A slotted light sensor finds the home position of a robot's turning neck. It has to hang below a fixed plate, at the height of the flag that turns with the neck. Design what goes between plate and sensor.

Datum: the neck's axis, at the plate's underside; r outward, heights downward.

- Flag: 3 mm thick, its middle 38.5 mm down.
- Sensor: 5 mm slot, its middle 12.5 mm from the mounting face. The foot is 3 mm thick, 26 mm long and reaches from r 54 to 62.
- Two M3 screws at r 58, 19 mm apart, go through the sensor's foot into threads in the 5 mm plate.
- A gear holder's foot ends at r 48.6 on the plate.
- Only the sensor's weight and a tug on its lead; dry, indoors.
- Ten a year.

The height comes first: 38.5 - 12.5 = 26 mm puts the slot's middle on the flag. With a 3 mm flag in a 5 mm slot there is 1 mm on each side, so a sintered part is accurate enough.

I make it a plain block in PA12, printed in powder. Ten a year need no tool, and one block can't be fitted askew the way two loose sleeves can.

In plan it is 14 x 28 mm with 3 mm corners, from r 51 to r 65. That backs the sensor's whole foot and stays 2.4 mm clear of the gear holder.

Two 3.4 mm holes run right through, 19 mm apart. The screws pass sensor and block and bite in the plate, so the nylon is only squeezed and needs no thread of its own. An M3 x 35 screw has 35 - 3 - 26 = 6 mm left, enough to fill the plate's thread.

The part in FreeCAD (millimetres):

```python
"""Sensor post. The origin lies at r 48 on the sensor's mounting face; x runs outward and z downward, so the plate's underside is at z = -26."""

import FreeCAD as App
import Part
from FreeCAD import Vector

STEEL_T = 3
PLATE_T = 5
CLEAR = {3: 3.4, 4: 4.5, 5: 5.5, 6: 6.6, 8: 9}  # ISO 273 medium
CROWN_Z = 1225
PLATE_Z = CROWN_Z + PLATE_T
FINGER_Z = 1190
HOME_SLOT, HOME_FEET = 12.5, [(10, -9.5), (10, 9.5)]  # slotted light sensor

high = PLATE_Z - (FINGER_Z + STEEL_T / 2 + HOME_SLOT)
post = Part.makeBox(14, 28, high, Vector(3, -14, -high))
post = post.makeFillet(3, [e for e in post.Edges if e.BoundBox.ZLength > high / 2])
for x, y in HOME_FEET:
    post = post.cut(Part.makeCylinder(CLEAR[3] / 2, high + 2, Vector(x, y, -high - 1)))

result = post
Part.show(result)
```
